When a pool cleaner is lifted out, the water in its body must escape through the rear wall, yet while the pump runs and draws a light suction inside, the same openings must stay shut. The wall is 2.8 mm thick and near upright, with eight windows 16 mm wide and 30 mm high at 21 mm pitch, their centres 24 mm below a row of four 4.2 mm holes at 48 mm pitch, both rows being centred on the cleaner. The part closes the windows from outside, in chlorinated water and sun, and goes on without tools; 60,000 a year.

One sheet of EPDM does the work of valve, hinge and seal. Suction pulls it onto the wall, and the weight of water inside pushes it off.

The windows span 7 × 21 + 16 = 163 mm. A flap 176 mm wide overlaps them by 6.5 mm at each end, and its lower edge hangs 5 mm below them. It is 2 mm thick, so it bends easily along the line under its plugs, while the 5 mm bars between the windows keep it from being drawn in.

Four plugs are moulded on. Each has a 4 mm neck as long as the wall is thick and a 5.4 mm head with a tapered tip, which squeezes through the 4.2 mm hole and opens out behind it. Rubber moulding suits this, because the heads strip out of a plain two-part mould without slides.

CAD program (FreeCAD, mm):

```python
"""Drain flap. X runs across the cleaner, Y up the rear wall from the plugs, and Z out of the wall."""

import FreeCAD as App
import Part
from FreeCAD import Vector

PLUG_D, PLUG_HEAD, PLUG_TIP = 4, 5.4, 4  # pull-through plugs: diameters of neck and head, and length behind the wall
TUB_WALL = 2.8
FLAP_L = 176
FLAP_H = 50
FLAP_T = 2
FLAP_PLUGS = 4
FLAP_PLUG_PITCH = 48


def block(x0, x1, y0, y1, z0, z1, r):
    """A block with corner radius r."""
    body = Part.makeBox(x1 - x0, y1 - y0, z1 - z0, Vector(x0, y0, z0))
    corners = [e for e in body.Edges if abs(e.Vertexes[0].Z - e.Vertexes[1].Z) > 0.001]
    return body.makeFillet(r, corners)


def rubber_plug(x, y, grip):
    """A plug that is pulled through a wall of that thickness, below z = 0."""
    neck = Part.makeCylinder(PLUG_D / 2, grip, Vector(x, y, -grip))
    head = Part.makeCylinder(PLUG_HEAD / 2, 0.8, Vector(x, y, -grip - 0.8))
    tip = Part.makeCone(1.2, PLUG_HEAD / 2, PLUG_TIP - 0.8, Vector(x, y, -grip - PLUG_TIP))
    return neck.multiFuse([head, tip])


flap = block(-FLAP_L / 2, FLAP_L / 2, 6 - FLAP_H, 6, 0, FLAP_T, 4)
plugs = [rubber_plug((i - (FLAP_PLUGS - 1) / 2) * FLAP_PLUG_PITCH, 0, TUB_WALL) for i in range(FLAP_PLUGS)]

result = flap.multiFuse(plugs).removeSplitter()
Part.show(result)
```
